Please design the slider that presses on two star wheels, side by side on a switch's shaft. One holds the shaft's position; the other winds up the slider's spring and releases it as a fast throw.

x counts from the shaft axis, height from the frame plate on which the slider runs. The holding wheel lies at height 5.7 to 13.7. Its lobes are arcs of 9.6 mm radius, centred 8 mm from the axis at ±45°, with 4 mm valleys between. The winding star lies at 1.1 to 5.6, with lobes of 8.4 mm radius centred at 13 mm.

The guide is 16.4 mm wide and 10.2 mm high, and runs from x 22 to an end wall at 41.1. The spring bears on that wall. It is 9.8 mm in diameter and must be 20.5 mm long at rest. Its force rises to 97 N at the winding star's crest.

Two sliders go into each switch, and we build 5,000 switches a year.

One nose must touch both wheels, so the slider is 10 mm thick: 4.5 mm bears on the winding star and 4.4 mm on the holding wheel.

The nose has 5 mm radius, larger than the 4 mm valleys. It wedges between two lobes and leaves no play between nose and wheel. It stands 4.2 mm ahead of the body, whose corners clear the lobes by nearly 1 mm at rest.

A 20.5 mm spring would not fit behind a solid body before the end wall. I let it into a slot 10.4 mm wide, open at the rear, whose floor lies 1.5 mm behind the nose's centre. The two legs beside it, 2.8 mm thick, run in the guide. At the winding star's crest the slider has retreated 7.3 mm, and its legs are still 0.4 mm from the end wall.

The outline is the same through the whole thickness, so it can be pressed and sintered without machining. Hardening to 50 HRC protects the nose.

The model, in build123d:

```python
"""Detent slider. Its origin is the centre of its nose, which points to -X."""

from math import sqrt
from build123d import *

CUT = Mode.SUBTRACT
STAR_LOBE = (8, 9.6)
DETENT_NOSE_R, DETENT_WIDTH, DETENT_THICK, DETENT_BODY, DETENT_SEAT = 5, 16, 10, (-0.8, 14.3), 1.5
DETENT_AT = STAR_LOBE[0] / sqrt(2) + sqrt((STAR_LOBE[1] + DETENT_NOSE_R) ** 2 - STAR_LOBE[0] ** 2 / 2)
DETENT_TRAVEL = 7.7
GUIDE_X = (22, DETENT_AT + DETENT_BODY[1] + DETENT_TRAVEL)
DETENT_SPRING = (9.8, 1.4, 6, 22, GUIDE_X[1] - DETENT_AT - DETENT_SEAT)

with BuildPart() as slider:
    with BuildSketch():
        with Locations((sum(DETENT_BODY) / 2, 0)):
            RectangleRounded(DETENT_BODY[1] - DETENT_BODY[0], DETENT_WIDTH, 1)
        Circle(DETENT_NOSE_R)
        with Locations((DETENT_SEAT + DETENT_BODY[1] / 2, 0)):
            RectangleRounded(DETENT_BODY[1], DETENT_SPRING[0] + 0.6, 0.3, mode=CUT)
    extrude(amount=DETENT_THICK)

result = slider.part
```
